Inside the bracket of an outdoor camera head, a power board needs an IP66 cover. Datum is the board's centre, on the top of the floor plate. The board is 56 x 42 mm and its plugs reach 13.6 mm up. The floor has M3 threads at 31.5 mm to each side and 25 mm front and back, and an O-ring of 1.5 mm cord in a groove that can follow the cover's wall. Three M8 panel sockets with M10 x 1 stems, 6 mm long, must face forward, side by side. Side plates stand 47 mm off centre, the back plate 32 mm behind, and the floor has a notch from 34 mm in front. A spanner sweeps across 46 mm up. Loads are only plugging and vibration. Annual quantity: 100.

The three socket threads and a flat sealing rim are what matter here, so I mill the cover from solid 6061-T6 and anodise it black. Sheet metal would need welded corners and threaded inserts.

It measures 72 x 59 mm and 34 mm high, which leaves 9 mm under the spanner once the 3 mm screw heads are on. Side walls and roof are 2.5 mm. The front wall is 5 mm, to give the M10 x 1 stems five turns of thread.

The sockets stand 20 mm apart and 23 mm up, so their stems pass over the board's plugs. Four corner bosses carry through-holes for long M3 screws, which clamp the rim straight down on the O-ring. The seal runs under the bosses, on the inner side of their holes, so no screw hole opens into the dry room.

The part in OpenSCAD (millimetres):

```openscad
// Power cover.

$fn = 96;

CLEAR_3 = 3.4;
MID_R = 5;
BOX_WALL = 2.5;
BOX_BOSS = 5;
COVER_L = 72;
COVER_W = 59;
COVER_H = 34;
COVER_FRONT = 5;
COVER_SCREW = [31.5, 25];
COVER_SOCKETS = [-20, 0, 20];
COVER_SOCKET_Z = 23;
LEAD_SOCKET_STEM = [10, 6];
eps = 0.01;

function corners(x, y) = [for (j = [-1, 1], i = [-1, 1]) [i * x, j * y]];

COVER_SCREWS = corners(COVER_SCREW[0], COVER_SCREW[1]);

// A hole down from the origin, open at the top.
module drill(d, depth) {
    translate([0, 0, -depth])
        cylinder(d = d, h = depth + eps);
}

module oblong(x0, x1, y0, y1, r = 0) {
    offset(r = r)
        translate([x0 + r, y0 + r])
            square([x1 - x0 - 2 * r, y1 - y0 - 2 * r]);
}

// The inside of a milled box, with a boss at each corner.
module box_room(x0, x1, y0, y1, screws) {
    offset(r = MID_R)
        difference() {
            translate([x0 + MID_R, y0 + MID_R])
                square([x1 - x0 - 2 * MID_R, y1 - y0 - 2 * MID_R]);
            for (at = screws)
                translate(at)
                    circle(BOX_BOSS + MID_R);
        }
}

module cover_rim() {
    oblong(-COVER_L / 2, COVER_L / 2, -COVER_W / 2, COVER_W / 2, 4);
}

module cover_room() {
    box_room(BOX_WALL - COVER_L / 2, COVER_L / 2 - BOX_WALL,
             COVER_FRONT - COVER_W / 2, COVER_W / 2 - BOX_WALL,
             COVER_SCREWS);
}

difference() {
    linear_extrude(COVER_H)
        cover_rim();

    translate([0, 0, -eps])
        linear_extrude(COVER_H - BOX_WALL + eps)
            cover_room();

    for (at = COVER_SCREWS)
        translate([at[0], at[1], COVER_H])
            drill(CLEAR_3, COVER_H + eps);

    for (x = COVER_SOCKETS)
        translate([x, -COVER_W / 2, COVER_SOCKET_Z])
            rotate([90, 0, 0])
                drill(LEAD_SOCKET_STEM[0], COVER_FRONT + 3);
}
```
